Three of these columns stand between the ball nuts and the lifting platform of a warehouse robot, 1,500 a year in all, and each may carry 5.5 kN in compression. The nut's steel flange, 58 mm across with six M6 holes on a 47 mm circle at 0, ±45, 135, 180 and 225 degrees, pushes up from below, its 36 mm body reaching 32 mm above the flange; the platform's underside lies 91 mm above the flange and offers a 36 mm bore 4.5 mm deep and four M6 holes on 47 mm at 45 degrees. A 30 mm collar on the screw's end must pass through when the platform is lifted off, and an inductive sensor 32.6 mm from the axis, with a range of 6 mm on steel and 2 mm on aluminium, must see the nut's flange but not this part.

The sensor decides the material. At 59 mm diameter the column passes it at 32.6 - 29.5 = 3.1 mm: a steel one would trip it, while aluminium stays out of range. Turned from 6061-T6 bar, the bores and the spigot run true to each other, which keeps the platform from straining the screw.

The lower bore takes the nut's 36 mm body and is 34 mm deep, 2 mm more than the body needs. Above it the bore narrows to 32 mm, which passes the collar. A 4 mm spigot centres the column in the platform.

Strength doesn't set the wall. Even across the six tapped holes, 5.5 kN on about 1,550 mm² is 3.5 MPa. The M6 threads do: on their 47 mm circle they leave 2.5 mm inside and 3 mm outside. They are tapped 14 mm deep in a jig.

The part in CadQuery (millimetres):

```python
"""Nut housing."""

import math
import cadquery as cq

PILOT_H = 4
NUT_Z = 131
NUT_D = 36
NUT_FLANGE_T = 10
NUT_L = 42
NUT_CIRCLE = 47
LEG_D, LEG_PILOT, LEG_CIRCLE, LEG_THREAD = 59, 36, 47, 14  # outside diameter, spigot, bolt circle, thread depth
BUSH_D = 32
CARRIER_Z = 232
PITCH = {3: 0.5, 4: 0.7, 5: 0.8, 6: 1, 8: 1.25, 10: 1.5}
SLIP = 0.04
LEAD_IN = 0.5
LEG_LOW = NUT_Z + NUT_FLANGE_T
LEG_L = CARRIER_Z - LEG_LOW


def polar(radius, angle):
    return (radius * math.cos(math.radians(angle)), radius * math.sin(math.radians(angle)))


def circle_of(diameter, count, start=0):
    return [polar(diameter / 2, start + 360 * k / count) for k in range(count)]


NUT_BOLTS = [polar(NUT_CIRCLE / 2, a) for a in (-45, 0, 45, 135, 180, 225)]


def tap_drill_depth(size, depth):
    return depth + 3 * PITCH[size]


def tapped(points, z, size, depth, into):
    """Cutters for tapped holes from the face at z; into is 1 for upwards, -1 for downwards."""
    places = cq.Workplane("XY", origin=(0, 0, z)).pushPoints(points)
    thread = places.circle(size / 2).extrude(into * depth)
    drill = places.circle(round(size - PITCH[size] + 0.01, 1) / 2).extrude(into * tap_drill_depth(size, depth))
    return thread.union(drill)


def make_nut_housing():
    """Its throat passes the collar on the screw's end: with the nuts unscrewed from below, the whole platform lifts off."""
    pilot, pocket, throat = LEG_PILOT - SLIP, NUT_L - NUT_FLANGE_T + 2, BUSH_D
    outline = [(NUT_D, 0), (LEG_D, 0), (LEG_D, LEG_L), (pilot, LEG_L), (pilot, LEG_L + PILOT_H), (throat, LEG_L + PILOT_H), (throat, pocket), (NUT_D, pocket)]
    # the edges of both ends, of the throat and of the outside
    square_edges = (
        cq.selectors.StringSyntaxSelector("<Z or >Z")
        + cq.selectors.RadiusNthSelector(0)
        + cq.selectors.RadiusNthSelector(-1)
    )
    return (
        cq.Workplane("XZ")
        .polyline([(d / 2, z) for d, z in outline])
        .close()
        .revolve(360, (0, 0), (0, 1))
        .edges(square_edges)
        .chamfer(LEAD_IN)
        .cut(tapped(NUT_BOLTS, 0, 6, LEG_THREAD, 1))
        .cut(tapped(circle_of(LEG_CIRCLE, 4, 45), LEG_L, 6, LEG_THREAD, -1))
    )


result = make_nut_housing()
```
